On the side away from its servo, a robot arm's shoulder turns on a stub axle held in the turret's ear. Distances run outward from the arm's mid-plane.

- The arm's cheek lies between 24 mm, the fork's inner face, and 28 mm. Round its 7.6 mm hole a channel on the inside leaves only 25.5 to 28 mm. It swings 80° each way.
- The ear has an inner wall from 37.5 to 40 mm with an 11.15 mm hole. Outside that wall is a round opening, 15.3 mm wide at the wall and 15.6 mm at 52.5 mm.
- Load: 17 N across the axle at the cheek.
- It goes in from outside once the arm is between the ears, by hand and without loose fasteners.
- It must come out again for repair. Only the space inside the fork is then free to reach it.
- 10,000 a year, running dry.

Acetal suits both jobs here: it runs dry against the cheek, and it bends at a snap without cracking. The journal is 7.3 mm across, and 17 / (7.3 × 2.5) = 0.9 MPa is an easy load.

Behind it an 11 mm neck fills the hole in the ear's wall, and a 15.5 mm cup seats on the wall's outer face and steadies the axle in the opening. The piece is hollow, which keeps its walls thin for moulding.

Two lances cut from the neck carry barbs that stand about 0.5 mm past the hole's edge. They are 6.9 mm long to the crest and 1.6 mm thick, so the strain going in is 1.5 × 1.6 × 0.475 / 6.9² = 2.4%.

The barbs slope on their holding side too. The tip stands 1.5 mm into the fork, at 22.5 mm, and a firm push there slides the barbs back through the hole.

The part in build123d (millimetres):

```python
"""Shoulder pivot. Hollow stub axle in the idle ear, z outward from the middle of the arm. Its tip stands into the fork, and a push there frees the sloped barbs"""

from math import radians, tan
from build123d import *

DRAFT = 1
LEAST_DRAFT = 0.6
BLADE_DRAFT = 3
BUSH_D = 7.3
PIVOT_D, PIVOT_MOUTH = 15.5, 52.5
NECK_D = 11
BARB = 0.55
BARB_RAMP = 0.6
LANCE_W = 2.9
LANCE_ROOT = 30
SLIT = 1
HANGER_Y, PIVOT_TIP, CUP_FLOOR, CUP_WALL = (37.5, 40), 22.5, 41.6, 1.3
FORK_OUT = 28
PIVOT_PLAY = 0.2
BOTTOM = (Align.CENTER, Align.CENTER, Align.MIN)


def lean(height, angle=DRAFT):
    return height * tan(radians(angle))


def outline(points, plane=Plane.XY):
    """A closed outline through corners (u, v) or (u, v, radius)."""
    clockwise = sum(a[0] * b[1] - a[1] * b[0] for a, b in zip(points, [*points[1:], points[0]])) < 0
    with BuildSketch(plane) as shape:
        Polygon(*[p[:2] for p in (points[::-1] if clockwise else points)], align=None)
        for u, v, radius in (p for p in points if len(p) == 3):
            fillet(shape.vertices().sort_by_distance((u, v, 0))[0], radius)
    return shape.sketch


CUP_FLOOR_R = PIVOT_D / 2 - CUP_WALL - lean(PIVOT_MOUTH - CUP_FLOOR, LEAST_DRAFT)


def pivot_windows():
    """The two windows that the pivot's snap lances stand in. They widen toward the mouth on all sides, where the mould's halves shut."""
    height = CUP_FLOOR - LANCE_ROOT
    with BuildPart() as windows:
        with BuildSketch(Plane.XY.offset(LANCE_ROOT)):
            Rectangle(PIVOT_D, LANCE_W + 2 * SLIT)
        extrude(amount=height, taper=-BLADE_DRAFT)
        with Locations((0, 0, LANCE_ROOT)):
            Cone(CUP_FLOOR_R - lean(height, BLADE_DRAFT), CUP_FLOOR_R, height, align=BOTTOM, mode=Mode.INTERSECT)
    return windows.part


def pivot_slits(top=HANGER_Y[0]):
    """What frees the two tapered lances, which end at top: a slit beside each, and the room behind each barb."""
    with BuildPart() as slits:
        add(pivot_windows())
        with BuildSketch(Plane.XY.offset(LANCE_ROOT)):
            Rectangle(PIVOT_D, LANCE_W)
        extrude(amount=top - LANCE_ROOT, taper=BLADE_DRAFT, mode=Mode.SUBTRACT)
    return slits.part


tip, step, neck, cup = PIVOT_TIP, FORK_OUT + PIVOT_PLAY, NECK_D / 2, PIVOT_D / 2
seat, catch, crest = HANGER_Y[1], HANGER_Y[0], HANGER_Y[0] - BARB_RAMP
with BuildPart() as pivot:
    revolve(outline([(neck - 0.5, crest - 2.8), (neck + BARB - 0.01, crest - 0.4), (neck + BARB, crest), (neck - 0.05, catch), (neck - 0.5, catch)], Plane.XZ), Axis.Z)
    Box(PIVOT_D, LANCE_W + SLIT, 2 * seat, mode=Mode.INTERSECT)
    revolve(outline([(1.8, tip), (BUSH_D / 2 - 0.4, tip), (BUSH_D / 2 - 0.03, tip + 0.4), (BUSH_D / 2, step), (neck - 0.5, step), (neck - 0.11, step + 0.4), (neck, seat),
                     (cup - 0.6, seat), (cup - 0.2, seat + 0.4), (cup, PIVOT_MOUTH), (cup - CUP_WALL, PIVOT_MOUTH, 0.8), (CUP_FLOOR_R, CUP_FLOOR),
                     (neck - 1.55, CUP_FLOOR), (neck - 1.7, LANCE_ROOT - 0.3), (1.85, LANCE_ROOT - 0.3)], Plane.XZ), Axis.Z)
    add(pivot_slits(), mode=Mode.SUBTRACT)

result = pivot.part
```
